A carrier that presses labels onto cartons hangs from two vertical rods, which slide in ball bushes. Design the rod. Heights count from the lower face of the lower bush.

- Bushes: 16 mm bore, sealed, self-aligning, 36 mm long. The upper one ends at +100 mm.
- The rod stands 6 mm deep in a seat in the carrier's top, with an M8 screw from below. Its lower end is at −25 mm at home and −425 mm at full stroke.
- Above the bushes it runs in a closed tube, 22 mm inside, whose end is at +535 mm.
- Load: 28 N sideways in normal use and 79 N when a carton is dragged against the carrier, both acting 60 mm below the rod's lower end.

500 mm/s down, 1 m/s up, in cardboard dust. Two to a machine, 400 a year.

Ball bushes need a hard, ground surface, so the rod is bought 16 mm hardened shafting. Its core is soft enough to tap; the shop only faces, chamfers and threads it.

At full stroke the rod must still fill the upper bush: 425 + 100 = 525 mm. At home it must stay under the tube's end: 535 + 25 = 560 mm. At 550 mm it stands 25 mm past the bush and 10 mm short of the end.

The dragged carton bends it at the lower bush's middle with 79 N × 503 mm / 402 mm³ = 99 MPa. In normal use its end gives about 1.6 mm, as the bushes let it tilt.

The lower end has an M8 thread 17 mm deep. The upper end gets the larger chamfer, 1 mm, because it enters the bushes first and has to pass their seals and balls.

CAD program (CadQuery, mm):

```python
"""Guide rod. z runs up from its lower end, which is at -25 mm in the brief's heights when the carrier is at home."""

import cadquery as cq

PITCH = {3: 0.5, 4: 0.7, 5: 0.8, 6: 1, 8: 1.25, 10: 1.5, 12: 1.75}
ROD_D = 16
ROD_L = 550


def tap(m, depth):
    """Blind threads, drilled three pitches deeper."""
    pitch = PITCH[m]
    drill = cq.Workplane("XY").circle(round(m - pitch + 0.01, 1) / 2).extrude(depth + 3 * pitch)
    return drill.union(cq.Workplane("XY").circle(m / 2).extrude(depth))


rod = (
    cq.Workplane("XY")
    .circle(ROD_D / 2)
    .extrude(ROD_L)
    .faces("<Z")
    .chamfer(0.5)
    .faces(">Z")
    .chamfer(1)
    .cut(tap(8, 17))
)

result = rod
```
